The camera of a toy quadcopter tilts by hand through 45° between two ears, and needs a pivot on each side that looks like a gimbal motor from outside. Along the tilt axis from the camera's middle, the camera's side has a 3.3 mm socket, split between the camera's two screwed halves and open at its inner end, from 7.6 mm out to a flat end face at 10.7 mm, the fixed ear has a 4.2 mm hole from 10.85 to 12.4 mm, and the bracket's outer wall has a 12.4 mm opening at 13.8 mm. The pivot turns with the 3 g camera, must not clamp the ear, and goes in from outside by hand press; 600,000 are needed a year.

One moulded ABS piece can be both the pivot and the false motor. It is a round cap, 10 mm across and 4.5 mm deep, with a stud in its middle.

The stud is 4 mm in diameter at the ear's inner face and, with its draft, 4.07 mm at the outer one, which gives 0.1 mm of play all round at the first and 0.07 mm at the second. Beyond that it steps down to a 3.4 mm peg, a press fit of 0.1 mm in the camera's socket.

The step is what sets the depth. It lands on the camera's end face, and the cap's rim then stands at least 0.1 mm off the ear, however hard the cap is pressed. The cap stays free to turn in the ear.

The cap is hollow round the stud, and the stud has a 1.5 mm core hole. Most walls are about 1 mm, but the stud's is 1.35 mm at its root, behind a 1 mm face. Only up to about 0.6 mm there would leave no mark, so a faint ring of sink can show on the outer face. The mould needs a matt texture there to hide it. Everything draws in one direction.

The part in CadQuery (millimetres):

```python
"""Pivot cap."""

import cadquery as cq

PIVOT_CAP_D = 10
PIVOT_CAP_X = 17
PIVOT_CAP_RIM = 4.5
TRUNNION_D = 4
TRUNNION_X = 7.6
SPIGOT_X = 10.7
PEG_D = 3.4


def make_pivot_cap():
    """Its outer face lies on z = 0, and its stud points to +z."""
    r, rim, tip = PIVOT_CAP_D / 2, PIVOT_CAP_RIM, PIVOT_CAP_X - TRUNNION_X
    stud, peg, shoulder = TRUNNION_D / 2, PEG_D / 2, PIVOT_CAP_X - SPIGOT_X
    return (
        cq.Workplane("XZ")
        .polyline([
            (0, 0.15), (r - 0.8, 0.15), (r - 0.65, 0), (r - 0.35, 0), (r - 0.06, 0.3),
            (r, rim), (r - 0.95, rim), (r - 1.05, 1.15), (stud + 0.1, 1.15), (stud, shoulder),
            (peg, shoulder), (peg, tip - 0.4), (peg - 0.2, tip), (0.85, tip), (0.75, 1.15), (0, 1.15),
        ])
        .close()
        .revolve(360, (0, 0, 0), (0, 1, 0))
    )


result = make_pivot_cap()
```
